Between a toy robot's right shoulder and forearm sits a short bent link made of two halves; design the rear one, at 100,000 a year. The shoulder axis and the forearm's axis meet at 113° in the joint plane, and from that point the drive hub comes in along the shoulder axis: a 14.6 mm square with 3 mm corner radii, 3 long, that ends 25.75 mm away in a flange 21 across and 1.6 thick on the side of the point, all inside a fixed round opening of 26.3 mm whose face is 14.5 away. The forearm, itself two halves that close on the same plane, starts 15 mm from the point, about 39 across, with a slot 16.3 wide and 18.3 deep in its 1.6 mm end wall, and the front half offers a 5.4 mm boss, for a 2.6 x 10 mm thread-forming screw with a 4.9 mm head, that ends on the joint plane 3 toward the body and 2 below the point. A clutch limits the torque to about 0.31 N m, and the forearm doesn't turn in this link.

Torque comes in through a square and leaves through a fixed neck, so neither end needs a screw of its own. The hub is trapped when this link's halves close, and the neck when the forearm's do. A single screw near the middle of the bend holds this link together.

At the shoulder the root is 26 mm round and runs in the 26.3 mm opening. Its end wall has half of a 14.76 mm square cut into it, 0.08 clear of the hub at its floor; with the draft, its sides clear the hub by 0.07 at the joint plane and by 0.02 where the hub's corners begin. The wall lies 0.17 mm from one side of the hub's flange and a rib 0.19 from the other, so the arm can be neither pulled off nor pushed in.

At the elbow a T-shaped neck, 16 mm wide with a 23 mm flange, fills the forearm's slot; its flat sides keep the forearm from turning.

The shell is ABS, 1.6 mm thick but down to 1.0 where the root steps out to the bend, moulded in the direction in which the halves part. Its screw well ends in a socket for the front half's boss, which centres them there; the hub's square and the forearm's slot keep them from turning about it. The neck is hollow, so its wall stays at 1.6 mm; only its flange is thicker, 2.4.

The part in CadQuery (millimetres):

```python
"""Right upper arm back."""

import math
import cadquery as cq

WALL = 1.6
DRAFT = 0.6
PLAY = 0.15
TALL = 60  # taller than any half shell
SCREW_HOLE = 2.8
BOSS_D, WELL_D, WELL_WALL, WELL_FLOOR, SOCKET = 5.4, 5.6, 1.2, 1.8, 1.2
LEAD = 0.4  # lead-in of a bore or socket
AXIS_TILT = 20
ELBOW, UPPER_L, SPLAY = 27.5, 15, 3  # from the root's end to the elbow, along the shoulder's axis; from the elbow to the forearm; the forearm's outward lean in degrees
HUB_SQUARE = 14.6
POD_SEAT = 13
UPPER_ARM = [((-17.6, -7.3), (-7, 17.7)), ((-16.5, -9.6), (1.5, 12.5)), ((-16.2, -12), (10.5, 2)), ((-16.5, -14.8), (15.5, -9.5)), ((-17, -19), (17, -19))]  # round sections, from inside to outside of the bend
ROOT_R, ROOT_END = 13, 0
STOP_L = 3
UPPER_SCREWS = [(-3, -2, 0)]
ELBOW_NECK = (8, 9)


def tan(degrees):
    return math.tan(math.radians(degrees))


def prism(x0, x1, y0, y1, z0, z1, draft=DRAFT, inset=0):
    """A rectangle at z0 that narrows toward z1; a negative draft widens it."""
    end = inset + abs(z1 - z0) * tan(draft)
    return (
        cq.Workplane("XY", origin=((x0 + x1) / 2, (y0 + y1) / 2, z0))
        .rect(x1 - x0 - 2 * inset, y1 - y0 - 2 * inset)
        .workplane(offset=z1 - z0)
        .rect(x1 - x0 - 2 * end, y1 - y0 - 2 * end)
        .loft(ruled=True)
    )


def peg(x, y, d, z0, z1, draft=DRAFT):
    """A round post, d across at z0, that narrows toward z1."""
    h = z1 - z0
    if not draft:
        return cq.Workplane("XY", origin=(x, y, z0)).circle(d / 2).extrude(h)
    return cq.Workplane(obj=cq.Solid.makeCone(d / 2, d / 2 - h * tan(draft), h, cq.Vector(x, y, z0), cq.Vector(0, 0, 1)))


def lead_in(x, y, d, z, size=LEAD):
    """The chamfer at the mouth of a bore that runs up from z."""
    return peg(x, y, d + 2 * size + 0.2, z - 0.1, z + size + 0.1, 45)


def gap(x0, x1, y0, y1, depth):
    """A notch that opens to the parting."""
    return prism(x0, x1, y0, y1, -1, depth)


def section(plane, r, foot, full, lean):
    """Half a cross-section, over the crown. Fullness 0.55 is an ellipse, 1 nearly square."""
    rise = r - foot
    lean *= rise
    right = [(r, foot), (r - lean * full, foot + rise * full), ((r - lean) * full, r)]
    net = [plane.toWorldCoords((a, 0, z)) for a, z in right + [(-a, z) for a, z in reversed(right)]]
    curve = cq.Edge.makeSpline(
        [net[0], (net[2] + net[3]) * 0.5, net[5]],
        tangents=[(net[1] - net[0]) * 3, (net[3] - net[2]) * 1.5, (net[5] - net[4]) * 3],
        parameters=[0, 1, 2],
        scale=False,
    )
    return cq.Wire.assembleEdges([curve, cq.Edge.makeLine(net[5], net[0])])


def well(x, y, level):
    """Each well ends in a socket that takes the end of its boss, and so locates the halves."""
    socket = BOSS_D + 0.25
    return (
        peg(x, y, WELL_D + 2 * WELL_WALL, -level - SOCKET, TALL, -DRAFT)
        .cut(peg(x, y, socket, -level - 2 * SOCKET, -level, 0))
        .cut(lead_in(x, y, socket, -level - SOCKET))
    )


def well_bore(x, y, level):
    return peg(x, y, WELL_D, WELL_FLOOR - level, TALL + 5, -DRAFT).union(
        peg(x, y, SCREW_HOLE, -level - 0.5, WELL_FLOOR - level + 1, 0)
    )


def neck(size):
    """A T-shaped neck under an end face at y = 0; the next link's halves close round it."""
    (wide, deep), under = size, WALL + 2 * PLAY
    stem = prism(-wide, wide, -under - 2.4, 1, 0, deep)
    return stem.union(prism(-wide - 3.5, wide + 3.5, -under - 2.4, -under, 0, deep))


def neck_bore(size):
    return gap(WALL - size[0], size[0] - WALL, -5.5, 3.5, size[1] - WALL)


def on_axis(part):
    """Moves a part to the shoulder's axis, seen from the elbow."""
    return part.translate((-ELBOW, 0, 0)).rotate((0, 0, 0), (0, 0, 1), -AXIS_TILT - SPLAY)


def upper_arm_skin(t):
    rounds = []
    for inner, outer in UPPER_ARM:
        way, middle = cq.Vector(*outer) - cq.Vector(*inner), (cq.Vector(*outer) + cq.Vector(*inner)) * 0.5
        plane = cq.Plane(origin=middle, xDir=way, normal=(0, 0, 1))
        rounds.append(section(plane, way.Length / 2 - t, -1 if t else 0, 0.56, tan(1.5)))
    bend = cq.Workplane(obj=cq.Solid.makeLoft(rounds)).intersect(
        prism(-40, 40, PLAY - UPPER_L, 40, -2, TALL, inset=t)
    )
    profile = [
        (ROOT_END - 0.3 + t, 0),
        (POD_SEAT + 2.5, 0),
        (POD_SEAT + 2.4, ROOT_R - t - (0.1 if t else 0)),
        (ROOT_END + t, ROOT_R - t),
    ]
    if t:
        root = cq.Workplane("XZ").polyline([(x, -r) for x, r in profile]).close().revolve(360, (0, 0, 0), (1, 0, 0))
    else:  # the half above the parting
        root = cq.Workplane("XY").polyline(profile).close().revolve(180, (0, 0, 0), (1, 0, 0))
    return bend.union(on_axis(root))


shell = upper_arm_skin(0).cut(upper_arm_skin(WALL))

# All that lies within the middle of the wall or below the parting: ribs and wells end there.
below = cq.Workplane("XY").box(900, 900, TALL, centered=(True, True, False)).translate((0, 0, -TALL))
inside = upper_arm_skin(WALL / 2).union(below)

fittings = on_axis(prism(ROOT_END + 2 * WALL + 0.4, ROOT_END + 2 * WALL + 1.6, -15, 15, 5, TALL, -DRAFT))  # behind the hub's flange
for screw in UPPER_SCREWS:
    fittings = fittings.union(well(*screw))
shell = shell.union(fittings.intersect(inside))

shell = shell.union(neck(ELBOW_NECK).translate((0, PLAY - UPPER_L, 0)))

for screw in UPPER_SCREWS:
    shell = shell.cut(well_bore(*screw))
square = HUB_SQUARE / 2 + 0.08
shell = shell.cut(on_axis(gap(ROOT_END - STOP_L - 1, ROOT_END + WALL + 0.1, -square, square, square)))
shell = shell.cut(neck_bore(ELBOW_NECK).translate((0, PLAY - UPPER_L, 0)))

result = shell
```
